Background: the gears in a robot's wrist are greased through a round opening in the front of their housing. This part closes it.

- The opening is 30 mm across, in a flat milled seat 51 mm from the wrist's pitch axis.
- Four M4 threads lie round it, at (±27, ±14) mm from its centre.
- A nitrile gasket, 0.8 mm thick when squeezed, goes between.
- A fork swings past 62 mm from the pitch axis; part and screw heads must stay clear of it.
- Grease inside without pressure, carton dust outside, 5 to 40 °C.
- It comes off at each service. 300 a year.

There is no pressure to hold, so a flat plate is enough. What it must do is press the gasket evenly between screws 54 mm apart, in little height.

I cut it by laser from 3.04 mm aluminium, 5052-H32, and paint it. It measures 66 by 42 mm with 6 mm corner radii, so 6 to 7 mm of metal and gasket lie outside the screws' centres. The four holes are 4.5 mm and are cut in the same pass; nothing is machined.

With the gasket, its outer face stands 54.8 mm from the pitch axis. Low button heads bring the farthest point to about 59 mm, which leaves nearly 3 mm to the fork. Cap heads, 4 mm high, would use up most of that.

The part in CadQuery (millimetres):

```python
"""Inspection cover. The mitre gears are greased through here.

The origin is on the opening's centre line, in the face that lies on the gasket, 51.8 mm from the pitch axis; z points out of the housing.
"""

import cadquery as cq

CLEAR = {3: 3.4, 4: 4.5, 5: 5.5, 6: 6.6, 8: 9, 10: 11, 12: 13.5, 16: 17.5, 20: 22}

NOSE_W, NOSE_H, NOSE_T = 66, 42, 3.04
NOSE_BOLTS = [(a * 27, b * 14) for a in (-1, 1) for b in (-1, 1)]

cover = (
    cq.Workplane("XY")
    .box(NOSE_W, NOSE_H, NOSE_T, centered=(True, True, False))
    .edges("|Z")
    .fillet(6)
    .faces(">Z")
    .workplane(origin=(0, 0, NOSE_T))
    .pushPoints(NOSE_BOLTS)
    .hole(CLEAR[4])
)

result = cover
```
